- Job: the floor of a camera quadcopter's body. It holds four arms from below and carries the camera nose.
- Datum: x forward, y left, origin on the centre line midway between the outer arm bolts.
- Arm bolts, M3 from below on washers 9 mm across: (19, ±24.5), (-19, ±20.5), (12.1, ±9.0), (-7.5, ±8.0). The arms lie flat on the upper face.
- Nose sides, M3 from below: (63.5, ±13) and (77.5, ±13). Their feet are 5 mm thick.
- Two posts, M3 from below: (32, ±12).
- A 2 mm hex key must pass upward at (15.75, ±15.25) and (-14.75, ±15.25).
- Load: at full thrust each outer bolt lifts with up to 206 N, and the arm's inner end presses down with almost as much.
- Outdoors, constant vibration, hard landings. Every gram counts.
- 2,000 a year.

The plate has to join the arm bolts and the nose stiffly and weigh little, and every interface is a hole square to one flat face. That suits carbon-epoxy sheet, 2.5 mm thick, routed in one go with plain 3.2 mm holes.

The outline follows the loads. Around the arm bolts it swells into lobes that keep the edge about 6 mm or more from each outer bolt's centre, so the 9 mm washers bear on sheet all round. Behind the rear bolts nothing is carried, so the plate stops at x -27 in two lobes with a notch between them. Forward it narrows to a nose 35 mm wide, which leaves nearly 3 mm of sheet outside the nose screws.

Windows between the screw lines take out sheet that carries little. Four more 3.2 mm holes let the hex key through; a 2 mm key measures 2.3 mm over its corners. All corners are rounded, which suits the cutter and avoids sharp notches.

CAD program (CadQuery, mm):

```python
"""Lower plate."""

import math
import cadquery as cq

PLATE_T = 2.5
M3_HOLE = 3.2
FRONT_BOLT = (19, 24.5)
FRONT_ANGLE = 66
REAR_BOLT = (-19, 20.5)
REAR_ANGLE = 132.5
BOLT_PITCH = 17  # outer to inner bolt
FRONT_POST = (32, 12)
STACK_X = 0.5
STACK_SQUARE = 30.5
LOWER_NOSE = [(85, 0, 40), (82.5, 17.5, 3), (64.5, 17.5, 30), (54, 16, 40), (37, 17.5, 25)]
LOWER_HUB = [(25, 28, 8), (18, 32, 6), (11.5, 28, 8), (1.5, 16.5, 4), (-18.5, 29.5, 8), (-27, 28.5, 5), (-27, 19.5, 8), (-14.5, 0, 3)]
LOWER_WINDOWS = [[(70.5, 0, 4), (63.5, 6.5, 2.5), (50.5, 0, 1)], [(29, 0, 2), (22.5, 6, 1.5), (19, 0, 6)]]
LOWER_SIDE_WINDOW = [(57, 10, 1), (41, 10, 2), (35, 4.5, 1), (45.5, 5, 3)]
NOSE_Y = 13.0
NOSE_FOOT_SCREWS = (63.5, 77.5)
SIDES = (1, -1)


def along(start, angle, u, v=0.0):
    """The point u along and v to the left of a line that leaves start at that angle."""
    c, s = math.cos(math.radians(angle)), math.sin(math.radians(angle))
    return (start[0] + u * c - v * s, start[1] + u * s + v * c)


def pair(*points):
    """Each point, and its twin on the right side."""
    return [(x, side * y) for x, y in points for side in SIDES]


def square(size, x=0.0):
    return pair((x + size / 2, size / 2), (x - size / 2, size / 2))


OUTER_BOLTS = pair(FRONT_BOLT, REAR_BOLT)
INNER_BOLTS = pair(along(FRONT_BOLT, FRONT_ANGLE, -BOLT_PITCH), along(REAR_BOLT, REAR_ANGLE, -BOLT_PITCH))
LONG_POSTS = pair(FRONT_POST)
NOSE_FEET = pair(*[(x, NOSE_Y) for x in NOSE_FOOT_SCREWS])
STACK_BOLTS = square(STACK_SQUARE, STACK_X)


def flipped(corners):
    return [(x, -y, r) for x, y, r in reversed(corners)]


def whole(half):
    """A symmetric outline from its left half."""
    return half + [c for c in flipped(half) if c[1]]


def rounded(corners, thickness):
    """A plate from corners (x, y, radius)."""
    points = [corner[:2] for corner in corners]
    sketch = cq.Sketch().polygon(points + points[:1])
    for x, y, radius in corners:
        sketch = sketch.reset().vertices(cq.selectors.NearestToPointSelector((x, y, 0))).fillet(radius)
    return cq.Workplane("XY").placeSketch(sketch.reset()).extrude(thickness)


def cut_windows(plate, middle, sides, thickness):
    """Cuts windows on the centre line, and pairs of windows beside it."""
    for corners in [*map(whole, middle), *sides, *map(flipped, sides)]:
        plate = plate.cut(rounded(corners, thickness))
    return plate


part = rounded(whole(LOWER_NOSE + LOWER_HUB), PLATE_T)
part = cut_windows(part, LOWER_WINDOWS, [LOWER_SIDE_WINDOW], PLATE_T)

holes = (
    cq.Workplane("XY")
    .pushPoints(OUTER_BOLTS + INNER_BOLTS + LONG_POSTS + NOSE_FEET)
    .circle(M3_HOLE / 2)
    .extrude(PLATE_T)
)
# let a hex key up to the stack bolts
key_holes = cq.Workplane("XY").pushPoints(STACK_BOLTS).circle(M3_HOLE / 2).extrude(PLATE_T)

result = part.cut(holes).cut(key_holes)
```
